- Closes the outer end of a plunger's bore in an iron housing, backs up the spring and stops the plunger's stroke.
- Datum: the boss's flat outer face, about 40 mm across; depths run inwards.
- Thread in the boss: M30 × 1.5, 15 mm deep.
- Plunger: 18 mm in diameter. Its end rests at 20 mm and must stop at 12 mm.
- Spring: 9 mm outside. Its inner end lies at 58 mm, and it must be 49 mm long at rest.
- Loads: 113 N from the spring; about 330 N when the operator pulls the plunger hard against the stop.
- Coolant and chips outside. Removed for service with a 10 mm hexagon key.
- Yearly need: 600.

Loads are small and the shape is round, so the cap is turned from free-cutting bar, its socket is broached, and it is blackened against coolant.

A 36 mm head, 6 mm thick, seats on the boss. That fixes the depth, so the stroke doesn't depend on how hard the cap is tightened. The stem reaches in exactly 12 mm, where its end face stops the plunger. In that face a 9.5 mm pocket, 3 mm deep, centres the spring and puts its seat at 9 mm, which gives the 49 mm length.

Under the head a relief 3 mm long lets the M30 thread run out and the head sit flat. The 10 mm hexagon is as deep as the head, with a drilled relief 2 mm further in for the broach. Seven millimetres of solid steel remain between socket and spring pocket, so the bore stays closed.

CAD program (CadQuery, mm):

```python
"""Cap. Z runs outwards from the boss's face, so depths are negative; BOSS_END and TIP_AT count outwards from a point 165 mm inside that face."""

import math

import cadquery as cq

EDGE = 0.5
BOSS_END = 165
CAP_R = 18
CAP_H = 6
PLUNGER_L = 63
TIP_AT = 82
STROKE = 8
POCKET_D = 9.5
CAP_POCKET = 3
CAP_THREAD = (30, 1.5)
CAP_KEY = 10
CAP_L = BOSS_END - TIP_AT - PLUNGER_L - STROKE

CAP_NECK = (CAP_THREAD[0] / 2 - 1.2, 3)
CAP = [(CAP_NECK[0], -CAP_L), (CAP_THREAD[0] / 2, 1.2 - CAP_L), (CAP_THREAD[0] / 2, -CAP_NECK[1]), (CAP_NECK[0], -CAP_NECK[1]), (CAP_NECK[0], 0),
       (CAP_R - EDGE, 0), (CAP_R, EDGE), (CAP_R, CAP_H - 1.5), (CAP_R - 1.5, CAP_H)]

cap = (
    cq.Workplane("XZ")
    .polyline([(0, -CAP_L), *CAP, (0, CAP_H)])
    .close()
    .revolve(360, (0, 0, 0), (0, 1, 0))
)

key = cq.Workplane("XY").polygon(6, (CAP_KEY + 0.1) / math.cos(math.pi / 6)).extrude(CAP_H)
relief = cq.Workplane("XY").circle(CAP_KEY / 2 + 0.05).extrude(-2)
pocket = cq.Workplane("XY", origin=(0, 0, -CAP_L)).circle(POCKET_D / 2).extrude(CAP_POCKET)

result = cap.cut(key).cut(relief).cut(pocket)
```
